- One sheet of a servo rotor's core, 40 mm long in all. 80 sheets per motor make 1.6 million a year.
- Datum: shaft axis, with the key at 0°.
- Shaft: 16.04 mm, light press fit. Key 5 mm wide and 32 mm long with round ends, midway along the core, from 5 to 10 mm off the axis.
- Magnets: six round the core, each 16 mm wide with a flat base 15 mm from the axis and a crown at 19 mm. They are glued on and held by a band.
- The core is built in two halves. The magnets of one half must stand 10° round from those of the other, on the same straight key.
- Rings of 28 mm diameter cover both ends.
- Speed 6,000 rpm, peak torque 4.15 N m. Low inertia and good balance matter.

A progressive die suits 1.6 million sheets, and one sheet shape for both halves saves a second die. The magnet seats are therefore turned 5° from the keyway. Turning one half pack over puts its seats 5° the other way, which makes the 10° step.

The sheet is 0.5 mm M400-50A with bonding varnish.

- The outline is a hexagon with flats 15 mm from the axis. Low nibs, 0.8 mm above the flats, leave seats 16.2 mm wide that place the magnets for gluing.
- The bore is 16.02 mm, 0.02 mm tight on the shaft.
- Four windows between 19 and 24.4 mm diameter lower the inertia. They leave 2.8 mm of iron under the middle of a magnet seat for the flux.
- The windows leave more iron beside the keyway than opposite it, which offsets over four fifths of the metal still missing there with the key in. They are symmetrical about it, so a sheet turned over still lines up.

The part in CadQuery (millimetres):

```python
"""Rotor lamination. The magnets' seats stand half the skew off the keyway; the rear pack goes on turned over."""

import math
import cadquery as cq

SHEET_T = 0.5
POLES = 6
CORE_FLAT = 15
CORE_BORE = 16
NIB_D = 36.6
MAGNET_W = 16
SKEW = 10
VOID_D, VOID_BORE, VOID_R = 24.4, 19, 1     # windows that lighten the core
VOIDS = ((22, 85), (95, 161))   # on each side of the keyway; they leave more iron beside it than opposite, which nearly balances it once the key is in
KEY_W = 5
KEY_DEPTH = 3
PRESS_FIT = 0.04
PACK_FIT = 0.02


def at(diameter, angle):
    a = math.radians(angle)
    return diameter / 2 * math.cos(a), diameter / 2 * math.sin(a)


def sector(outer, inner, first, last, corner):
    middle = (first + last) / 2
    return (
        cq.Workplane("XY")
        .moveTo(*at(inner, first))
        .lineTo(*at(outer, first))
        .threePointArc(at(outer, middle), at(outer, last))
        .lineTo(*at(inner, last))
        .threePointArc(at(inner, middle), at(inner, first))
        .close()
        .extrude(SHEET_T)
        .edges("|Z")
        .fillet(corner)
    )


KEY_FLOOR = CORE_BORE / 2 - KEY_DEPTH

nib = CORE_FLAT + 0.8
nib_corners = 2 * nib / math.cos(math.pi / POLES)
sheet = (
    cq.Workplane("XY")
    .polyline([at(nib_corners, (2 * i + 1) * 180 / POLES + SKEW / 2) for i in range(POLES)])
    .close()
    .extrude(SHEET_T)
    .intersect(cq.Workplane("XY").circle(NIB_D / 2).extrude(SHEET_T))
)

# a seat for each magnet, between nibs
seats = (
    cq.Workplane("XY")
    .polarArray(CORE_FLAT + 1, SKEW / 2, 360, POLES)
    .rect(2, MAGNET_W + 0.2)
    .extrude(SHEET_T)
)
bore = cq.Workplane("XY").circle((CORE_BORE + PRESS_FIT - PACK_FIT) / 2).extrude(SHEET_T)
keyway = (
    cq.Workplane("XY")
    .box(KEY_FLOOR + KEY_W + 0.3, KEY_W + 0.05, SHEET_T, centered=(False, True, False))
    .edges("|Z and >X")
    .fillet(0.3)
)
sheet = sheet.cut(seats).cut(bore).cut(keyway)

for first, last in VOIDS:
    sheet = sheet.cut(sector(VOID_D, VOID_BORE, first, last, VOID_R))
    sheet = sheet.cut(sector(VOID_D, VOID_BORE, -last, -first, VOID_R))

result = sheet
```
